A classroom robot follows a line with a small sensor board that this part carries close to the floor. Datum: the floor below the robot's middle; x left, y rearward, z up, mm.

- Hangs from the main board: underside at z = 21, 2 thick, 2.2 holes for M2 × 6 screws from above at (±20, −20.5).
- Sensor board: 40 × 14, centred on (0, −9), underside at z = 11, 2.2 holes at (±16.5, −9).
- Below it hang infrared emitters, 940 nm, at (±10, −11.6) and receivers at (±10, −6.4), 3.8 across and 5.2 long. No light may pass directly between them.
- Socket leads project 1.4 below it, within x = ±4.
- Optional sensors centred on (±41, −13.4): two 2.5 mm screws 16.6 apart, turning 40° either way.
- Stay 3.5 above the floor and between y = −30 and 15.
- Pupils lift the robot by this part: 30 N up at x = ±50.
- Yearly need: 150.

The optional sensors reach far out to both sides, so the part becomes a bar, 105 × 24.4 mm, hung on two posts. It is black PETG, printed flat on its underside so that the bar bends along its layers.

The lifting hand sets the plate at 3.2 mm. Beside the arc slots, where the ribs end, 30 N gives 30 × 14 / 24, or about 18 MPa, which PETG bears along its layers. A rib along each edge, 2 mm wide and 3.8 mm high, makes the section between the slots more than three times as stiff. The 8 mm posts widen to 10 mm at the root.

Two blocks rise to z = 11 and carry the sensor board. Each eye looks down its own 4.2 mm bore, with 1 mm of wall between emitter and receiver. In violet PETG that wall lets part of the infrared light through, so the black PETG is one coloured with carbon black, which stops it. The 13.2 mm gap between the blocks clears the socket's leads.

Posts and blocks have 3 mm holes, 5.6 mm deep, for M2 heat-set inserts. The slots are 2.8 mm wide and sweep 90°, which lets a sensor turn 45° either way. At 80 mm long, the ribs would stand 1.9 mm from the slots' middle line, where a 2.5 mm screw's nut needs 2.5 mm: they would catch it while the sensor is straight or turned less than about 20°. So they are 72 mm long, and their ends lie 3.06 mm from that line, where even the nut's corners need only 2.9 mm.

The underside, 3.8 mm above the floor, is bevelled by 0.8 mm round its edge and by 1.2 mm along the slots, for countersunk screws from below. In a 0.8 mm bevel, a 2.5 mm screw's head stands 0.55 mm proud, 3.25 mm above the floor instead of 3.5. The 1.2 mm bevel opens the slots to 5.2 mm and leaves the head 0.15 mm proud, 3.65 mm above the floor.

The model, in CadQuery:

```python
"""Sensor mount. A bar under the board, with the line sensor in its middle. Origin: the middle of its underside."""

import math

import cadquery as cq

INSERT_D = 3
INSERT_HOLE_L = 5.6
LEAD_IN = 0.4
WHEEL_D = 32
MOTOR_H = 10
AXLE_Z = WHEEL_D / 2
UNDER = AXLE_Z + MOTOR_H / 2  # the motors lie against the board's underside
MOUNT_L, MOUNT_W = 105, 24.4
MOUNT_T, MOUNT_BEVEL = 3.2, 0.8  # bears a hand beside the slots; the underside is bevelled all round
MOUNT_Y, MOUNT_TOP = -13.4, 7
MOUNT_CORNER = 1
SWIVEL_X, SWIVEL_R, SWIVEL_SLOT, SWIVEL_ARC = 41, 8.3, 2.8, 90  # seats for further sensors
SWIVEL_BEVEL = 1.2  # sinks the head of a countersunk M2.5 screw
MOUNT_RIB_L, MOUNT_RIB_T, MOUNT_RIB_H = 72, 2, 3.8  # one along each edge, clear of the nuts on the slots
MOUNT_POST_X, MOUNT_POST_Y, MOUNT_POST_D = 20, -20.5, 8
MOUNT_FOOT_D = 10  # each post widens to this at its root
SHROUD_W, SHROUD_FROM, SHROUD_BORE = 12, 6.6, 4.2  # PETG with carbon black, as the 1 mm between two bores must stop infrared
SENSOR_L = 40
SENSOR_CORNER = 2
SENSOR_Y, SENSOR_Z = -9, 11
SENSOR_SCREWS = 33
EYES_APART, EYE_PAIR = 20, 5.2  # for a 19 mm line


def row(count, pitch):
    return [(k - (count - 1) / 2) * pitch for k in range(count)]


def moved(at, points):
    return [(at[0] + x, at[1] + y) for x, y in points]


MOUNT_SPOTS = [(x, MOUNT_POST_Y) for x in row(2, 2 * MOUNT_POST_X)]
SENSOR_SPOTS = [(x, 0) for x in row(2, SENSOR_SCREWS)]
EMITTER_SPOTS = [(x, -EYE_PAIR / 2) for x in row(2, EYES_APART)]
RECEIVER_SPOTS = [(x, EYE_PAIR / 2) for x in row(2, EYES_APART)]


def insert_hole():
    """Origin: the middle of its mouth."""
    r = INSERT_D / 2
    return (
        cq.Workplane("XZ")
        .polyline([(0, 0), (r + LEAD_IN, 0), (r, -LEAD_IN), (r, -INSERT_HOLE_L), (0, -INSERT_HOLE_L)])
        .close()
        .revolve(360, (0, 0), (0, 1))
    )


def swivel_slots():
    """Two facing arcs. Origin: the middle between them, on the underside."""
    inner, outer = SWIVEL_R - SWIVEL_SLOT / 2, SWIVEL_R + SWIVEL_SLOT / 2
    s, c = math.sin(math.radians(SWIVEL_ARC / 2)), math.cos(math.radians(SWIVEL_ARC / 2))
    return (
        cq.Workplane()
        .moveTo(-outer * s, outer * c)
        .threePointArc((0, outer), (outer * s, outer * c))
        .tangentArcPoint((inner * s, inner * c), relative=False)
        .threePointArc((0, inner), (-inner * s, inner * c))
        .tangentArcPoint((-outer * s, outer * c), relative=False)
        .close()
        .extrude(MOUNT_T)
        .mirror("XZ", union=True)
    )


floor = MOUNT_TOP - MOUNT_T
posts = moved((0, -MOUNT_Y), MOUNT_SPOTS)
sensor = (0, SENSOR_Y - MOUNT_Y)
hole = insert_hole()
slots = swivel_slots()

mount = (
    cq.Workplane()
    .box(MOUNT_L, MOUNT_W, MOUNT_T, centered=(True, True, False))
    .edges("|Z")
    .fillet(MOUNT_CORNER)
    .faces("<Z")
    .edges()
    .chamfer(MOUNT_BEVEL)
)
for x in row(2, 2 * SWIVEL_X):
    mount = mount.cut(slots.translate((x, 0, 0)))
# the bar's own corners are smaller than any arc of the slots
mount = mount.faces("<Z").edges("%CIRCLE").filter(lambda e: e.radius() > MOUNT_CORNER).chamfer(SWIVEL_BEVEL)

for y in row(2, MOUNT_W - MOUNT_RIB_T):
    rib = (
        cq.Workplane("XZ", origin=(0, y, MOUNT_T))
        .polyline([
            (-MOUNT_RIB_L / 2, 0),
            (MOUNT_RIB_L / 2, 0),
            (MOUNT_RIB_L / 2 - MOUNT_RIB_H, MOUNT_RIB_H),
            (-MOUNT_RIB_L / 2 + MOUNT_RIB_H, MOUNT_RIB_H),
        ])
        .close()
        .extrude(MOUNT_RIB_T / 2, both=True)
    )
    mount = mount.union(rib)

# shrouds, which carry the sensor board
shrouds = (
    cq.Workplane()
    .pushPoints(moved(sensor, [(x, 0) for x in row(2, SENSOR_L / 2 + SHROUD_FROM)]))
    .rect(SENSOR_L / 2 - SHROUD_FROM, SHROUD_W)
    .extrude(SENSOR_Z - floor)
    .edges("|Z")
    .fillet(SENSOR_CORNER)
)
mount = mount.union(shrouds)

post = (
    cq.Workplane("XZ")
    .polyline([
        (0, MOUNT_T),
        (MOUNT_FOOT_D / 2, MOUNT_T),
        (MOUNT_POST_D / 2, MOUNT_T + MOUNT_RIB_H),
        (MOUNT_POST_D / 2, UNDER - floor),
        (0, UNDER - floor),
    ])
    .close()
    .revolve(360, (0, 0), (0, 1))
)
for x, y in posts:
    mount = mount.union(post.translate((x, y, 0)))

bores = (
    cq.Workplane()
    .pushPoints(moved(sensor, EMITTER_SPOTS + RECEIVER_SPOTS))
    .circle(SHROUD_BORE / 2)
    .extrude(SENSOR_Z)
)
mount = mount.cut(bores)
for x, y in posts:
    mount = mount.cut(hole.translate((x, y, UNDER - floor)))
for x, y in moved(sensor, SENSOR_SPOTS):
    mount = mount.cut(hole.translate((x, y, SENSOR_Z - floor)))

result = mount
```
